Twelve separate teeth form a servo motor's stator, and this is the last layer of each tooth's 76 mm stack: 120,000 a year. About the motor's axis a tooth fills 30° between a 45.4 bore and a shrink seat of 88 S7, carries a coil of 49 turns of 0.89 mm wire in 0.2 mm insulation, and must lock to the teeth beside it; pegs of 1.3 mm enter at radii 39.3 and 41.6, and a 4 mm key pin, reaching in to radius 43.15, slides past this layer at assembly. The layer below, 0.35 thick, has 2.6 mm square half-sheared bosses at radii 27.5 and 33.5, the next stack follows at once in the die and must come away free, and the field turns at up to 400 Hz, with an average of 67 N of turning force on the whole tooth at peak torque.

At 400 Hz, losses call for thin, low-loss sheet: M270-35A, stamped in the die that makes the other layers.

The layer below has bosses that must be gripped, while the next stack must not stick. So this layer has square holes right through at radii 27.5 and 33.5, where an ordinary layer would have bosses of its own.

The tooth is 7 mm wide, which leaves room for the coil at both sides. The yoke behind it narrows to about 4.2 mm at the joints; with eight poles on twelve teeth, neighbours peak a third of a cycle apart, so a joint carries up to 1/√3 of a tooth's peak flux, and 7 / √3 = 4.0 mm is enough to match the tooth. The shoe spreads to 11° each side, leaving a 3.2 mm slot mouth. A tongue on one flank and its groove on the other line up the ring. The outside is 88.1 mm, for the shrink fit. A 4.1 mm groove in the back clears the key pin, and 1.5 mm holes take the pegs. The slot's corners at the yoke have a 0.5 mm radius for the insulation.

CAD program (build123d, mm):

```python
"""Stator end lamination."""

import math
from build123d import *

STATOR_SHEET = 0.35
LOCK_W = 2.6                                    # square half-sheared interlocks, by which the die stacks the layers
TOOTH_LOCKS = [(27.5, 0), (33.5, 0)]            # radius and angle
TEETH, STATOR_D, STATOR_BORE = 12, 88, 45.4
SHRINK = 0.1                                    # of the iron over its seat's nominal size
KEY_PIN_D = 4
BACK_GROOVE_W, BACK_GROOVE_X = KEY_PIN_D + 0.1, 43.1
TOOTH_W, YOKE_X, SHOE_X, SHOE_ANGLE, SHOE_T = 7, 38.5, 24.8, 11, 1.2
TONGUE_R, TONGUE_W, TONGUE_H = 41.9, 2.4, 1
PEG_HOLE_D = 1.5
RING_PEG_R = 41.6
CAP_PEG_X = 39.3
LINER_T = 0.2
LINER_R = 0.3
UP = (Align.CENTER, Align.CENTER, Align.MIN)


def polar(radius, angle):
    return radius * math.cos(math.radians(angle)), radius * math.sin(math.radians(angle))


def tan(angle):
    return math.tan(math.radians(angle))


SLOT_ANGLE = 180 / TEETH
SHOE_TIP = polar(STATOR_BORE / 2 + SHOE_T, SHOE_ANGLE)


def tooth_side(side):
    """Corners of one flank, from the bore out: a tongue on one side, its groove on the other."""
    angle = side * SLOT_ANGLE
    tongue = Vector(TONGUE_R, TONGUE_H).rotate(Axis.Z, angle)
    return [polar(STATOR_BORE / 2, side * SHOE_ANGLE), (SHOE_TIP[0], side * SHOE_TIP[1]), (SHOE_X, side * TOOTH_W / 2), (YOKE_X, side * TOOTH_W / 2),
            (YOKE_X, YOKE_X * tan(angle)), polar(TONGUE_R - TONGUE_W / 2, angle), (tongue.X, tongue.Y), polar(TONGUE_R + TONGUE_W / 2, angle),
            polar((STATOR_D + SHRINK) / 2, angle)]


def tooth_section():
    left, right = tooth_side(1), tooth_side(-1)
    with BuildSketch() as section:
        with BuildLine():
            ThreePointArc(left[0], (STATOR_BORE / 2, 0), right[0])
            ThreePointArc(left[-1], ((STATOR_D + SHRINK) / 2, 0), right[-1])
            Polyline(*left)
            Polyline(*right)
        make_face()
        fillet([section.vertices().sort_by_distance(side[3])[0] for side in (left, right)], LINER_R + LINER_T)
        with Locations((RING_PEG_R, 0), (CAP_PEG_X, 0)):
            Circle(PEG_HOLE_D / 2, mode=Mode.SUBTRACT)
        with Locations((BACK_GROOVE_X, 0)):
            Rectangle(3, BACK_GROOVE_W, align=(Align.MIN, Align.CENTER), mode=Mode.SUBTRACT)
    return section.sketch


section = tooth_section()
sheet = STATOR_SHEET
locks = TOOTH_LOCKS
last = True

with BuildPart() as layer:
    extrude(section, amount=sheet)
    with Locations(*[Rot(0, 0, angle) * Pos(radius, 0) for radius, angle in locks]):
        Box(LOCK_W, LOCK_W, sheet if last else sheet / 2, align=UP, mode=Mode.SUBTRACT)
        if not last:
            with Locations((0, 0, sheet)):
                Box(LOCK_W, LOCK_W, sheet / 2, align=UP)

result = layer.part
```
